Closing the rear of a servo motor to IP67, this piece carries a bearing, the power connector and the encoder; 30,000 a year. Measured rearward from its joint with the frame, with angles anticlockwise seen from the motor's front: the frame has a 119.5 mm register 3.5 deep, four M6 threads on a 136 circle at -30° and every 90°, and a 122 x 1.5 O-ring; a 47 x 14 bearing lies from 7 to 21 mm, slides axially, bears 510 N and has a 2.5 mm spring washer behind it; bare 200 V coil ends reach radius 56.4 between 7 and 8 mm, the ring board they are soldered to, 60 in the bore, reaches as far between 9 and 10.6 mm, and their pins reach radius 55.3 at 12 mm; all need 2 mm of air. The phase leads' plug and socket on that board, between 169° and 215°, reach in to radius 28.6 and back to 24.1 mm. The connector, 35 square with M3 screws 27 apart, is centred at 18 mm and seats 81.5 from the axis at 0°, its leads passing inward to an M4 clip and an M4 earth terminal; the encoder takes two M3 screws at 39 mm, radius 32.2, at -57° and 123°, and its cover, 74 in the bore, seats at 36 mm with M4 screws on a 93 circle at 35° and every 90°. The shaft passes through, 26 across to the bearing, 20 to 24 mm and then 14 to its end at 27.5 mm; its circlip behind the bearing sweeps 27 across as far as 22.2 mm, and the encoder's hub, 22 across, reaches in to 29.5 mm.

So many bosses, pads and pockets on a thin shell suit die casting at 30,000 a year. The alloy is A380. All but the connector block draws along the shaft axis, and one slide forms the block and its hollow, which leaves four solid corners for the M3 threads.

The spigot, 119.49 across and 3.2 long, and the bearing bore are turned from the same side, so the bearing runs true to the frame. The bore is 47.02, which lets the outer ring slide, and its floor lies 2.5 behind the bearing for the washer.

The cast wall would come too near the coil ends and the ring board. A relief turned to 118.4 across and 8 wide gives them 2.8 mm of air and leaves about 2.4 mm of wall.

At the back, a raised ring 73.6 across centres the cover. The two encoder pads are faced level with it. Bosses inside take the cover, earth and clip screws in blind threads, so none of them opens a way for water.

The model, in build123d:

```python
"""Rear bracket. z = 0 is the motor's mounting face and +z points forward, so the joint with the frame is at z = -65; +x points to the connector."""

import functools
import math
from build123d import *

FRAME_FRONT = -18
FRAME_REAR = -65
BRACKET_REAR = -101
ENCODER_ANGLE = -10
STOCK, LEAD_IN, SHORT_LEAD, TOOL_R = 0.5, 0.5, 0.3, 0.4  # machining stock on castings, lead-in chamfers, turned inside corner
DRAFT = 1
PITCH = {2: 0.4, 2.5: 0.45, 3: 0.5, 4: 0.7, 5: 0.8, 6: 1}
CLEAR = {2: 2.2, 2.5: 2.7, 3: 3.4, 4: 4.5, 6: 6.6}
FLANGE = 130
TIE_R = 68
TIE_ANGLE = -30
BARREL_R = 64.5
CREST = FLANGE / 2 + FRAME_FRONT * math.tan(math.radians(DRAFT))
GROUP_Y = 33
GROUP_W = 12
LAND_R = 59.75
SPIGOT_PLAY = 0.01
SPIGOT_IN_R = 58
REAR_SPIGOT = 3.2
O_GROOVE_R = 61.7
O_GROOVE_W = 2.2
O_GROOVE_H = 1.15
REAR_BEARING = (20, 47, 14, 28.6)
REAR_SEAT = -72
CLIP_Z = REAR_SEAT - REAR_BEARING[2]
WAVE_GAP = 2.5
RING_BOARD_R = 56.4
RIM_H, LUG_H, CUP_R, CUP_END_R = 4, 10, 63, 58
CUP_FIN_Y, CUP_FIN_T, CUP_FIN_END_R, CUP_FIN_END_Z = (24.5, 30.7, 36.9), 3, 61.7, -97
FLOOR_Z, REAR_HUB_R, REAR_HUB_Z, THROAT_R, THROAT_Z = -98, 26.8, -71, 12, -92
PAD_R, PAD_IN_R, PAD_Z, PAD_D, POCKET_R = 36.8, 34.3, -104, 7, 24.5
BOSS_D = 9
BOSS_Z = -89
EARTH_AT = (33, -24)
EARTH_THREAD = 7.5
LIVE_Z = -78
LEAD_R = 46
LIVE_R, LIVE_W = 59.2, 8  # a turned relief keeps the earthed wall clear of the bare coil ends and the board's lands
CLAMP_ANGLE = 58
CLAMP_REACH = 9.5
POWER_Z, BLOCK, BLOCK_X, BLOCK_WALL, BLOCK_THREAD = -83, 35, 81.5, 3.5, 7.5
POWER_HOLES = 27
EAR_R = 46.5
EAR_THREAD = 8
ARM_Y = 23.5
BRACKET_ARM = 22
HIGH = (Align.CENTER, Align.CENTER, Align.MAX)
FLIP = Rot(180, 0, 0)


def slope(degrees):
    return math.tan(math.radians(degrees))


def polar(r, degrees):
    return r * math.cos(math.radians(degrees)), r * math.sin(math.radians(degrees))


def circle_of(r, count, first=0):
    return [polar(r, first + 360 * k / count) for k in range(count)]


def grid_of(a, b):
    return [(i * a / 2, j * b / 2) for i, j in ((1, 1), (-1, 1), (-1, -1), (1, -1))]


def rearward(z):
    return Plane((0, 0, z), x_dir=(1, 0, 0), z_dir=(0, 0, -1))


def outline(points, plane=Plane.XZ):
    """A closed sketch through (u, v) or (u, v, corner radius); by default a half section for revolving."""
    with BuildSketch(plane) as sketch:
        Polygon(*[p[:2] for p in points], align=None)
        for u, v, radius in (p for p in points if len(p) > 2):
            fillet(sketch.vertices().sort_by_distance((u, v, 0))[0], radius)
    return sketch.sketch


def drilled_depth(size, thread):
    return thread + 3 * PITCH[size]


def tapped(size, thread):
    """A blind metric thread with its tap drill, down from each current location."""
    Cylinder(size / 2, thread, align=HIGH, mode=Mode.SUBTRACT)
    Cylinder((size - PITCH[size]) / 2, drilled_depth(size, thread), align=HIGH, mode=Mode.SUBTRACT)


def boss(d, height, root=1.0):
    """A cast boss with draft and a root fillet, standing on z = 0."""
    foot = d / 2 + height * slope(2)
    with BuildPart() as part:
        revolve(outline([(0, -0.5), (foot + 1.5 * root, -0.5), (foot + 1.5 * root, 0), (foot, 0, root), (d / 2, height), (0, height)]), Axis.Z)
    return part.part


def barrel_outline(plane, grow=0.0):
    """The barrel with its eight fin groups, as the frame, the flange and the bracket share it."""
    with BuildSketch(plane) as sketch:
        Circle(BARREL_R + grow)
        with PolarLocations(0, 4):
            with Locations((CREST + grow, GROUP_Y), (CREST + grow, -GROUP_Y)):
                Rectangle(20, GROUP_W + 2 * grow, align=(Align.MAX, Align.CENTER))
        corners = [v for v in sketch.vertices() if abs(v.Y) > 1]
        fillet([v for v in corners if Vector(v).length < BARREL_R + 1], 1.5 - grow)
        fillet([v for v in sketch.vertices() if Vector(v).length > BARREL_R + 4], 0.5 + grow)
    return sketch.sketch


def o_ring_groove(z, way):
    inside, outside = O_GROOVE_R - O_GROOVE_W / 2, O_GROOVE_R + O_GROOVE_W / 2
    return outline([(inside, z), (outside, z), (outside, z + way * O_GROOVE_H), (inside, z + way * O_GROOVE_H)])


TIES = circle_of(TIE_R, 4, TIE_ANGLE)
REAR_SPIGOT_R = LAND_R - SPIGOT_PLAY / 2
REAR_SEAT_R, WAVE_Z = REAR_BEARING[1] / 2 + 0.01, CLIP_Z - WAVE_GAP  # H7: the outer ring slides
BRACKET_SPIGOT = [(REAR_SPIGOT_R - 2 * SHORT_LEAD, FRAME_REAR + REAR_SPIGOT + SHORT_LEAD), (REAR_SPIGOT_R, FRAME_REAR + REAR_SPIGOT - SHORT_LEAD), (REAR_SPIGOT_R, FRAME_REAR), (78, FRAME_REAR)]
BRACKET_BEARING_SEAT = [(REAR_SEAT_R + 2 * LEAD_IN, REAR_HUB_Z + LEAD_IN), (REAR_SEAT_R, REAR_HUB_Z - LEAD_IN), (REAR_SEAT_R, WAVE_Z, TOOL_R), (THROAT_R - 1, WAVE_Z)]
BRACKET_BACK = [(POCKET_R, PAD_Z), (PAD_R - LEAD_IN, PAD_Z), (PAD_R, PAD_Z + LEAD_IN), (PAD_R, BRACKET_REAR, TOOL_R), (CUP_END_R, BRACKET_REAR)]
CAST_SPIGOT_Z = FRAME_REAR + REAR_SPIGOT + STOCK
BRACKET_ROOM = [(0, CAST_SPIGOT_Z), (SPIGOT_IN_R + 0.3, CAST_SPIGOT_Z), (SPIGOT_IN_R, LIVE_Z), (CUP_END_R - 3.2, FLOOR_Z, 2), (REAR_HUB_R + 1.2, FLOOR_Z, 1.5), (REAR_HUB_R, REAR_HUB_Z),
                (REAR_SEAT_R - STOCK, REAR_HUB_Z), (REAR_SEAT_R - STOCK - 0.7, WAVE_Z + STOCK, 0.8), (THROAT_R, WAVE_Z + STOCK), (THROAT_R - 0.3, THROAT_Z), (0, THROAT_Z)]
COVER_SCREWS = circle_of(EAR_R, 4, 45 + ENCODER_ANGLE)
PADS = circle_of(math.hypot(BRACKET_ARM, ARM_Y), 2, ENCODER_ANGLE - math.degrees(math.atan2(ARM_Y, BRACKET_ARM)))
CLAMP_AT = polar(LEAD_R - CLAMP_REACH, CLAMP_ANGLE)
BLOCK_TOP = Plane((BLOCK_X + STOCK, 0, POWER_Z), x_dir=(0, 1, 0), z_dir=(-1, 0, 0))


def block_pocket():
    """The way for the leads through the connector block, round the four screw bosses."""
    wide, narrow = BLOCK / 2 - BLOCK_WALL, POWER_HOLES / 2 - BLOCK_WALL
    quarter = [(wide, narrow, 1.5), (narrow, narrow, 2.2), (narrow, wide, 1.5)]
    with BuildPart() as part:
        extrude(outline([(*tuple(Vector(u, v).rotate(Axis.Z, 90 * k))[:2], radius) for k in range(4) for u, v, radius in quarter], BLOCK_TOP), 32, taper=2)
    return part.part


@functools.cache
def bracket_casting():
    face, back, rim, pad = FRAME_REAR + STOCK, BRACKET_REAR - STOCK, FRAME_REAR - RIM_H, PAD_Z - STOCK
    with BuildPart() as fins:
        with BuildSketch(rearward(rim)):
            with PolarLocations(0, 4), Locations(*[(CUP_END_R - 4, -y) for y in CUP_FIN_Y]):
                Rectangle(24, CUP_FIN_T)
        extrude(amount=rim - CUP_FIN_END_Z, taper=DRAFT)
        revolve(outline([(0, rim), (BARREL_R - 0.1, rim), (CUP_FIN_END_R, CUP_FIN_END_Z, 1.5), (0, CUP_FIN_END_Z)]), Axis.Z, mode=Mode.INTERSECT)
    with BuildPart() as part:
        revolve(outline([
            (0, CAST_SPIGOT_Z), (LAND_R + STOCK, CAST_SPIGOT_Z), (LAND_R + STOCK + 0.1, face), (CUP_R, face), (CUP_R, rim), (CUP_END_R, back, 4),
            (PAD_R + STOCK + 0.2, back, 0.8), (PAD_R + STOCK, pad), (PAD_IN_R, pad), (PAD_IN_R - 0.3, BRACKET_REAR, 0.8), (POCKET_R, BRACKET_REAR, 1),
            (POCKET_R - 0.6, THROAT_Z, 1), (0, THROAT_Z)]), Axis.Z)
        with Locations(*[Pos(x, y, BRACKET_REAR) * FLIP for x, y in PADS]):  # for the encoder's coupling
            add(boss(PAD_D, BRACKET_REAR - pad, 0.6))
        extrude(barrel_outline(rearward(face)), face - rim, taper=DRAFT)
        with BuildSketch(rearward(face)):
            with PolarLocations(0, 4), Locations((CREST, GROUP_Y)):
                RectangleRounded(20, GROUP_W, 0.5, align=(Align.MAX, Align.CENTER))
        extrude(amount=LUG_H + STOCK, taper=DRAFT)
        add(fins.part)
        with BuildSketch(Plane.YZ.offset(BLOCK_X + STOCK - 30)):
            with Locations((0, POWER_Z)):
                RectangleRounded(BLOCK + 1, BLOCK + 1, 3)
        extrude(amount=30, taper=DRAFT)
        revolve(outline(BRACKET_ROOM), Axis.Z, mode=Mode.SUBTRACT)
        add(block_pocket(), mode=Mode.SUBTRACT)
        with Locations(*[(x, y, face) for x, y in TIES]):
            Cone(CLEAR[6] / 2 - 0.8, CLEAR[6] / 2 - 0.3, LUG_H + STOCK, align=HIGH, mode=Mode.SUBTRACT)
        with Locations(*[(x, y, FLOOR_Z) for x, y in (*COVER_SCREWS, EARTH_AT, CLAMP_AT)]):
            add(boss(BOSS_D, BOSS_Z - FLOOR_Z))
    return part.part


POWER_SEAT = Location(Plane((BLOCK_X, 0, POWER_Z), x_dir=(0, 1, 0), z_dir=(1, 0, 0)))

with BuildPart() as part:
    add(bracket_casting())
    split(bisect_by=Plane.XY.offset(FRAME_REAR + REAR_SPIGOT), keep=Keep.BOTTOM)
    revolve(outline([*BRACKET_SPIGOT, (78, BRACKET_SPIGOT[0][1])]), Axis.Z, mode=Mode.SUBTRACT)
    revolve(o_ring_groove(FRAME_REAR, -1), Axis.Z, mode=Mode.SUBTRACT)
    revolve(outline([(0, REAR_HUB_Z + LEAD_IN), *BRACKET_BEARING_SEAT, (0, WAVE_Z)]), Axis.Z, mode=Mode.SUBTRACT)
    revolve(outline([(RING_BOARD_R, LIVE_Z), (LIVE_R, LIVE_Z), (LIVE_R, LIVE_Z + LIVE_W), (RING_BOARD_R, LIVE_Z + LIVE_W)]), Axis.Z, mode=Mode.SUBTRACT)
    revolve(outline([(POCKET_R, PAD_Z - 1), *BRACKET_BACK, (CUP_END_R, PAD_Z - 1)]), Axis.Z, mode=Mode.SUBTRACT)
    split(bisect_by=Plane.YZ.offset(BLOCK_X), keep=Keep.BOTTOM)
    with Locations(POWER_SEAT), Locations(*grid_of(POWER_HOLES, POWER_HOLES)):
        tapped(3, BLOCK_THREAD)
    with Locations((0, 0, FRAME_REAR)), PolarLocations(TIE_R, 4, TIE_ANGLE):
        Hole(CLEAR[6] / 2, LUG_H + 1)
    with Locations(*[Pos(x, y, BRACKET_REAR) * FLIP for x, y in COVER_SCREWS]):
        tapped(4, EAR_THREAD)
    with Locations(*[(x, y, PAD_Z) for x, y in PADS]):
        Hole(3 / 2, FLOOR_Z - PAD_Z + 1)
    with Locations((*EARTH_AT, BOSS_Z), (*CLAMP_AT, BOSS_Z)):
        tapped(4, EARTH_THREAD)

result = part.part
```
